In the remote's battery bay, three AAA cells stand in series. At each end of the bay one contact must join two neighbouring cells, the plus pole of one to the minus pole of the other. That makes 100,000 a year.

Datum: the middle of the contact's slot, at the bay's closed ceiling. The slot is 21.25 mm wide and the groove behind its ribs, which are 1 mm thick, 0.62 mm deep. The contact is pushed in from the open side, where the door's inner face lies 10.8 mm from the ceiling. Seen from the cells with the ceiling up, the two cell axes are 5.8 mm to the left and 5.0 mm to the right, both 5.4 mm from the ceiling.

A plus pip stands out at least 0.8 mm, and the cell's shoulder must not touch the ribs in front of the groove. The minus pole meets a soldered coil spring, 5 mm inside. Current stays under 0.2 A. The contact must hold without screws or glue and must not rust.

At 100,000 a year and 0.2 A, steel strip carries the current easily, so I stamp it from DC01, 0.46 mm thick, and plate it with nickel against rust.

The plate is 20.65 x 10.6 mm, 0.3 mm clear of the slot on each side. One barb on each edge, rounded at its tip, stands 0.205 mm beyond the slot. It slopes gently on the leading side and steeply behind, so it goes in easily and bites when pulled.

Two studs are embossed on the cell axes, 0.8 mm high and 3 mm across the top. Under a plus pip, the stud brings the contact forward so that the cell's shoulder stays off the ribs. Under a minus pole, its 4.6 mm foot centres the 5 mm spring for soldering. Either stud does either job, so the same contact fits both ends of the bay. A 1.5 mm hole pilots the strip in the die.

The part in CadQuery (millimetres):

```python
"""Bridge contact. Joins two cells in series. It lies flat here: the ceiling is toward +y, the cells toward +z."""

import cadquery as cq

AAA_PITCH = 10.8
AAA_Z = 7
BAY_W = 32.8
BAY_TOP = 12.4
CONTACT_T = 0.46
CONTACT_H = 10.6
CONTACT_CORNER = 0.5
CONTACT_PLAY, CONTACT_BITE = 0.3, 0.22
STUD_D, STUD_H = 3, 0.8  # an embossed stud meets the plus pip, which keeps the cell 0.4 off the ribs, or centres a spring
TAG_W, TAG_H, PILOT_HOLE = 3.4, 6, 1.5  # the die's pilot hole; only the contacts at the ends of the series have a tag
DIVIDE = AAA_PITCH / 2  # between a bridge contact and an end contact
BRIDGE_CONTACT_W = BAY_W / 2 + DIVIDE - 0.55


def contact_corners(slot, tag=False):
    """(x, y, radius) round a contact for a slot of that width; the barb on each edge bites into the bay."""
    edge, tip = slot / 2 - CONTACT_PLAY, slot / 2 + CONTACT_BITE
    half = [(edge, -CONTACT_H, CONTACT_CORNER), (edge, -3.7, 0.25), (tip, -3, 0.25), (edge, 0, CONTACT_CORNER)]
    half += [(TAG_W / 2, 0, CONTACT_CORNER), (TAG_W / 2, TAG_H, CONTACT_CORNER)] * tag
    return [*half, *((-x, y, r) for x, y, r in reversed(half))]


def contact_blank(corners):
    blank = cq.Workplane("XY").polyline([(x, y) for x, y, _ in corners]).close().extrude(CONTACT_T)
    for x, y, r in corners:
        blank = blank.edges(cq.selectors.NearestToPointSelector((x, y, CONTACT_T / 2))).fillet(r)
    return blank


BRIDGE_CONTACT = contact_corners(BRIDGE_CONTACT_W)
BRIDGE_X = (BAY_W - BRIDGE_CONTACT_W) / 2
BRIDGE_STUDS = [(k * AAA_PITCH - BRIDGE_X, AAA_Z - BAY_TOP) for k in (0, 1)]
BRIDGE_PILOT = (0, -CONTACT_H / 2)


def emboss(contact, studs):
    """Raises the studs on the contact."""
    cone = cq.Solid.makeCone(STUD_D / 2 + STUD_H, STUD_D / 2, STUD_H)
    cones = cq.Workplane("XY").pushPoints(studs).eachpoint(lambda loc: cone.moved(loc))
    return contact.union(cones.translate((0, 0, CONTACT_T))).cut(cones)


contact = contact_blank(BRIDGE_CONTACT).moveTo(*BRIDGE_PILOT).circle(PILOT_HOLE / 2).cutThruAll()

result = emboss(contact, BRIDGE_STUDS)
```
